The user pushes a small serving cart, and lifts its loaded end over thresholds, by one crossbar.

- The bar sits between two metal cups that face each other, with their mouths 248 mm apart. Each cup is 12 mm deep, with a bore of 14.7 mm at the mouth and 14.3 mm at the floor. The rim is about 20 mm across outside.
- The cups must locate the bar lengthwise at their rims, and are joined to it with adhesive.
- Worst load: 100 N at mid-length, up or sideways.
- A shelf lies 63 mm below the axis; leave at least 40 mm for fingers.
- It should feel warm and rounded in the hand, and match black, classical turned legs.
- Indoor use, 3,000 a year.

Beech is warm to the hand and matches the legs, so the bar is turned from one piece with the grain along it, then sealed and lacquered black.

Its thickest point is a 30 mm ball in the middle, which leaves 48 mm for the fingers. A vase 29 mm thick on each side fills the palm, and a smaller ball leads into each cup.

The necks beside the middle ball decide the strength. They are 17.4 mm thick and lie 20 mm from the centre, where 50 N × 109 mm gives about 10.5 MPa. Beech bears several times that.

Each end is a 14 mm tenon, 11.5 mm long. It has 0.3 mm of play at the tightest part of the cup, which leaves room for adhesive. It also stops 0.5 mm short of the floor, so the 16 mm shoulders meet the rims first and set the length. A 1 mm chamfer leads the tenon in.

CAD program (CadQuery, mm):

```python
"""Grip."""

from math import asin, atan2, cos, dist, sin
import cadquery as cq

BRACKET_ALONG = 129
CUP_IN = 5
TENON_D = 14
TENON_L = 11.5
SHOULDER = BRACKET_ALONG - CUP_IN
GRIP_HALF = [(0, 15, 29), (20, 8.7, -3), (43, 14.5, 44), (43, 14.5, 140), (97, 8, -80), (97, 8, -8), (111, 12.5, 15), (SHOULDER, 8, 0)]


def tangents(arcs):
    """The straight runs (start, end) that link arcs (x, y, radius) like a belt; a positive radius turns left."""
    runs = []
    for (x0, y0, r0), (x1, y1, r1) in zip(arcs, arcs[1:]):
        heading = atan2(y1 - y0, x1 - x0) + asin(round((r0 - r1) / dist((x0, y0), (x1, y1)), 12))
        right = cq.Vector(sin(heading), -cos(heading))
        runs.append((cq.Vector(x0, y0) + right * r0, cq.Vector(x1, y1) + right * r1))
    return runs


def belt(plane, arcs):
    """The closed line along those runs and round the arcs between them."""
    runs = tangents(arcs)
    here = runs[0][0]
    line = cq.Workplane(plane).moveTo(here.x, here.y)
    for start, end in runs:
        if here != start:
            line = line.tangentArcPoint((start.x, start.y), relative=False)
        if start != end:
            line = line.lineTo(end.x, end.y)
        here = end
    return line.close()


def centres(rows):
    """The arcs of a turning's rows."""
    return [(r - curve, z, curve) for z, r, curve in rows]


GRIP_END = SHOULDER + TENON_L
GRIP_UPPER = GRIP_HALF + [(SHOULDER, TENON_D / 2, 0), (GRIP_END - 1, TENON_D / 2, 0), (GRIP_END, TENON_D / 2 - 1, 0), (GRIP_END, 0, 0)]
GRIP = [(-z, r, curve) for z, r, curve in GRIP_UPPER[:0:-1]] + GRIP_UPPER

result = belt("XZ", centres(GRIP)).revolve(360, (0, 0, 0), (0, 1, 0))
```
